One of two upright levers that press rollers against a sewer's roof, this part swings on an 18.1 mm bush at its pivot; from there, counting rearward and upward in mm, an air cylinder's cross beam is held by an M8 screw at (−10, 123) and a tie rod by an M6 screw at (−109, 208). An outer arm shares that M6 screw and has another at (−73, 139), and the roller's bracket hangs on two M6 bolts at −116 and −102, at height 181 or, for worn pipes, 195; a spare M8 thread is wanted at (0, 41). The pivot sees up to 1,300 N, the place is wet, and 40 are needed a year.

All the interfaces lie in one plane, so a flat plate joins them. I cut it by laser from 6 mm 304, which needs no tooling for 40 a year and no paint in sewage.

The outline widens from the pivot to the beam, where bending is greatest, then leans forward to the roller's bolts. A three-cornered window takes weight out of the middle. At 80 mm height it leaves two legs about 26 mm wide; 1,300 N × 80 mm bends them at only some 20 MPa. Sideways forces go into the tie rod and the beam.

The laser also cuts the clearance holes, 6.6 mm for M6 and 9 mm for M8, with both rows for the bracket. The pivot is reamed to 18 mm afterwards, because the bush needs a true press seat, and the spare M8 hole is tapped.

The model, in FreeCAD:

```python
"""Brace link."""

import math
import FreeCAD as App
import Part
from FreeCAD import Vector

PLATE = 6
TOP_ROD, CRANK, ARM_BOLT, LINK_SCREW = (-109, 208), (-10, 123), (-73, 139), (0, 41)
SHELF_H, SHELF_T, SHELF_BOLT_Y, SHELF_RISE = 175, 12, 7, 14
SHELF_BOLTS = [(TOP_ROD[0] + s * SHELF_BOLT_Y, SHELF_H + SHELF_T / 2) for s in (-1, 1)]
SHELF_HOLES = [(y, h + rise) for y, h in SHELF_BOLTS for rise in (0, SHELF_RISE)]  # the upper row is for eroded pipe
CLEAR = {6: 6.6, 8: 9}


def outline(*corners):
    """A face from its corners. The third number rounds the corner."""
    points, ends = [Vector(x, y, 0) for x, y, size in corners], []
    for k, (x, y, size) in enumerate(corners):
        p = points[k]
        a, b = (points[k - 1] - p).normalize(), (points[(k + 1) % len(points)] - p).normalize()
        half = a.getAngle(b) / 2
        back = size / math.tan(half)
        ends.append((p + a * back, p + (a + b).normalize() * (size / math.sin(half) - size), p + b * back))
    edges = []
    for (start, middle, end), following in zip(ends, ends[1:] + ends[:1]):
        edges.append(Part.Arc(start, middle, end).toShape())
        edges.append(Part.LineSegment(end, following[0]).toShape())
    return Part.Face(Part.Wire(edges))


def hole(point, d):
    """A cutter through the plate."""
    return Part.makeCylinder(d / 2, PLATE, Vector(*point, 0))


plate = outline((-11, -18, 16), (19, -18, 16), (4, 133, 16), (-102, 217, 9), (-128, 217, 9), (-128, 172, 12), (-98, 146, 40))
window = outline((-10, 42, 5), (-22, 116, 6), (-68, 124, 4))

part = plate.extrude(Vector(0, 0, PLATE)).cut(window.extrude(Vector(0, 0, PLATE)))
for point in (TOP_ROD, ARM_BOLT, *SHELF_HOLES):
    part = part.cut(hole(point, CLEAR[6]))
part = part.cut(hole(CRANK, CLEAR[8]))

# reamed 18, with its mouth broken to 19
part = part.cut(hole((0, 0), 18))
part = part.cut(Part.makeCone(9, 9.5, 0.5, Vector(0, 0, PLATE - 0.5)))
part = part.cut(hole(LINK_SCREW, 8))  # M8 thread: a spare fixing, kept clean by its screw

result = part.removeSplitter()
Part.show(result)
```
